Pupils fix each line sensor to the robot's front wall with one of these by hand, through two 3 mm plates whose holes are 10.2 mm round over an 8.4 mm square. Behind the plates goes a stock nut: bore 10.2 mm, height 3.2 mm, with two 45° ledges inside that reach in to a radius of 3.65 mm, rise at 8° from 1.6 mm and clamp with about 20 N in a quarter turn. In front of the wall a gripper housing swings past on a radius of 27.8 mm about an axis 31.5 mm from the wall's face. It hangs between two upright 3 mm plates, the cheeks, which are fitted after the bolts. Their rear edges stand 1.5 mm off the wall's face and, from 5.5 mm beside the bolt's axis outward, lie over the heads of the outer two of a robot's three bolts; 15,000 a year.

The swinging gripper leaves 31.5 − 27.8 = 3.7 mm in front of the wall. A head as thick as the nut would leave 0.5 mm of that. At 1.4 mm it leaves 2.3, enough for play and, in the middle, a bolt that isn't quite home. The cheeks set the limit: they leave the two outer heads only 1.5 − 1.4 = 0.1 mm. Neither moves, so a touch does no harm, but these two bolts must be fully home before the cheeks go on. The head is 15 mm across with eight lobes.

The shank is 9.9 mm round over an 8.1 mm square, so the plates keep it from turning while the nut is tightened. It stops 0.5 mm inside the second plate, and the nut therefore bears on the plate. Beyond it a 7 mm neck carries two lugs with 8° ramps, which hold by friction. A wall beside each lug lets the nut lock to the right only.

ABS is injection moulded with the parting along the axis, since the lugs are undercut any other way; a slide forms the head. Pockets on both sides leave a 2.4 mm web, so the thick shank doesn't sink.

CAD program (FreeCAD, mm):

```python
"""Flat bolt."""

import math

import FreeCAD as App
import Part
from FreeCAD import Vector

PITCH = 20  # hole grid
PLATE = 3  # plate thickness
HOLE_D, HOLE_SQUARE = 10.2, 8.4  # a round hole laid over a square one
PLAY = 0.3  # between moulded pieces that slide or turn; it comes off the stud or shaft
STUD_D, STUD_SQUARE = HOLE_D - PLAY, HOLE_SQUARE - PLAY
NECK_D = 7  # under the lugs of a stud
NUT_D, NUT_H, NUT_LOBES = 15, 3.2, 8
LEDGE_H = 1.6
GAP_ANGLE = 36
RAMP = 8  # of ledges and lugs: it locks itself, and takes up a stack 0.3 too thin or too thick
SHANK_SHORT = 0.5  # a shank ends so far inside its last plate, so that the nut bears on the plate alone
EDGE_R = 0.3  # on the rims of plates, nuts and bolt heads
CORE_W, CORE_WEB = 5, 2.4  # pockets that core out the shanks
LEAD_IN = 0.4
DRAFT = 0.6
FLAT_HEAD = 1.4  # of the bolts that lie behind the cheeks
SIDES = (-1, 1)  # left, right


def polar(radius, angle):
    return Vector(radius * math.cos(math.radians(angle)), radius * math.sin(math.radians(angle)), 0)


def lean(height, angle=DRAFT):
    return height * math.tan(math.radians(angle))


def line(start, end):
    return Part.LineSegment(start, end).toShape()


def arc(start, middle, end):
    return Part.Arc(start, middle, end).toShape()


def prism(outline, low, height):
    """An outline in XY, extruded upwards from a height."""
    return outline.translated(Vector(0, 0, low)).extrude(Vector(0, 0, height))


def keyed_outline(diameter, square):
    radius = diameter / 2
    half_angle = math.degrees(math.acos(square / diameter))
    edges = []
    for turn in (0, 90, 180, 270):
        corner = polar(square / math.sqrt(2), turn + 45)
        edges += [
            arc(polar(radius, turn - half_angle), polar(radius, turn), polar(radius, turn + half_angle)),
            line(polar(radius, turn + half_angle), corner),
            line(corner, polar(radius, turn + 90 - half_angle)),
        ]
    return Part.Face(Part.Wire(edges))


def lobed_outline():
    radius, notch_r = NUT_D / 2, 1.6
    notch_at = radius + 0.3
    step = 360 / NUT_LOBES
    # half the angle that a notch takes out of the circle
    half_angle = math.degrees(math.acos((radius**2 + notch_at**2 - notch_r**2) / (2 * radius * notch_at)))
    edges = []
    for k in range(NUT_LOBES):
        turn = k * step
        start, end = polar(radius, turn - half_angle), polar(radius, turn + half_angle)
        edges += [
            arc(start, polar(notch_at - notch_r, turn), end),
            arc(end, polar(radius, turn + step / 2), polar(radius, turn + step - half_angle)),
        ]
    return Part.Face(Part.Wire(edges))


def fan(half_angle, turn, low, height):
    """Two opposite sectors."""
    sectors = []
    for angle in (turn, turn + 180):
        points = [Vector(0, 0, 0), polar(NUT_D, angle - half_angle), polar(NUT_D, angle + half_angle)]
        sector = prism(Part.Face(Part.makePolygon(points + points[:1])), low, height)
        sectors.append(sector.cut(Part.makeCylinder(NECK_D / 2, height + 2, Vector(0, 0, low - 1))))
    return sectors


def neck_outline():
    """The neck of a stud, with a stop wall under one side of each lug."""
    neck, radius = NECK_D / 2, STUD_D / 2
    side = 90 + GAP_ANGLE
    corner = math.degrees(math.acos(-neck / radius))
    edges = []
    for turn in (0, 180):
        edges += [
            line(polar(neck, turn + 180), polar(radius, turn + corner)),
            arc(polar(radius, turn + corner), polar(radius, turn + (corner + side) / 2), polar(radius, turn + side)),
            line(polar(radius, turn + side), polar(neck, turn + side)),
            arc(polar(neck, turn + side), polar(neck, turn + side / 2), polar(neck, turn)),
        ]
    return Part.Face(Part.Wire(edges))


def split_slab(low, high, width=PITCH):
    """What lies between two heights, drafted to both sides of the parting face y = 0."""
    x, y = -width / 2, PITCH / 2
    points = [
        Vector(x, 0, low),
        Vector(x, y, low + lean(y)),
        Vector(x, y, high - lean(y)),
        Vector(x, 0, high),
        Vector(x, -y, high - lean(y)),
        Vector(x, -y, low + lean(y)),
    ]
    return Part.Face(Part.makePolygon(points + points[:1])).extrude(Vector(width, 0, 0))


def stud_end(start, length=NUT_H):
    """Neck and two lugs: a nut passes the gaps between the lugs, and wedges under them in about a quarter turn to the right.

    Turned to the left, it stops at the walls with its ledges in the gaps.
    """
    end = Part.makeCylinder(STUD_D / 2, length - LEDGE_H, Vector(0, 0, start + LEDGE_H))
    end = end.makeChamfer(LEAD_IN, [e for e in end.Edges if e.CenterOfMass.z > start + length - 0.01])
    end.rotate(Vector(0, 0, 0), Vector(0, 0, 1), 90)  # puts the seam in a gap
    end = end.cut(fan(GAP_ANGLE, 90, start, length))
    end = end.common(split_slab(start + LEDGE_H, start + length - 0.02))

    # ramps, which meet in a crest on the parting face
    crest, rise = start + LEDGE_H, lean(STUD_D, RAMP)
    points = [
        Vector(-STUD_D, 0, crest),
        Vector(-STUD_D, -STUD_D, crest + rise),
        Vector(-STUD_D, -STUD_D, start),
        Vector(-STUD_D, STUD_D, start),
        Vector(-STUD_D, STUD_D, crest + rise),
    ]
    ramps = Part.Face(Part.makePolygon(points + points[:1])).extrude(Vector(2 * STUD_D, 0, 0))
    end = end.cut(ramps)

    neck = prism(neck_outline(), start - 2 * SHANK_SHORT, 2 * SHANK_SHORT + LEDGE_H + 0.7)
    return end.fuse(neck).removeSplitter()


def shank_cores(start, end, width=CORE_W):
    """Pairs of pockets along a shank, with a web between them and ribs across."""
    count = math.ceil((end - start) / 7)
    step = (end - start + 1.4) / count
    depth = STUD_D / 2
    cores = []
    for side in SIDES:
        for k in range(count):
            low = start + k * step
            high = low + step - 1.4
            wires = []
            for y, grow in ((CORE_WEB / 2, 0), (CORE_WEB / 2 + depth, lean(depth, 1))):
                x = width / 2 + grow
                points = [
                    Vector(-x, side * y, low - grow),
                    Vector(x, side * y, low - grow),
                    Vector(x, side * y, high + grow),
                    Vector(-x, side * y, high + grow),
                ]
                wires.append(Part.makePolygon(points + points[:1]))
            cores.append(Part.makeLoft(wires, True, True))
    return cores


def stud(grip):
    """A keyed stud for plates of that thickness in all; it stands on z = 0."""
    part = prism(keyed_outline(STUD_D, STUD_SQUARE), -0.3, grip + 0.3)
    part = part.common(split_slab(-1, grip - SHANK_SHORT))
    part = part.fuse(stud_end(grip))
    return part.cut(shank_cores(0.2, grip - SHANK_SHORT - 1.2))


def bolt_head(height):
    head = prism(lobed_outline(), -height, height + 1)
    rim = [e for e in head.Edges if e.BoundBox.ZMax < -height + 0.01]
    head = head.makeFillet(EDGE_R, rim)
    return head.common(split_slab(-PITCH, 0))


plates = 2
head = FLAT_HEAD

result = bolt_head(head).fuse(stud(plates * PLATE)).removeSplitter()
Part.show(result)
```
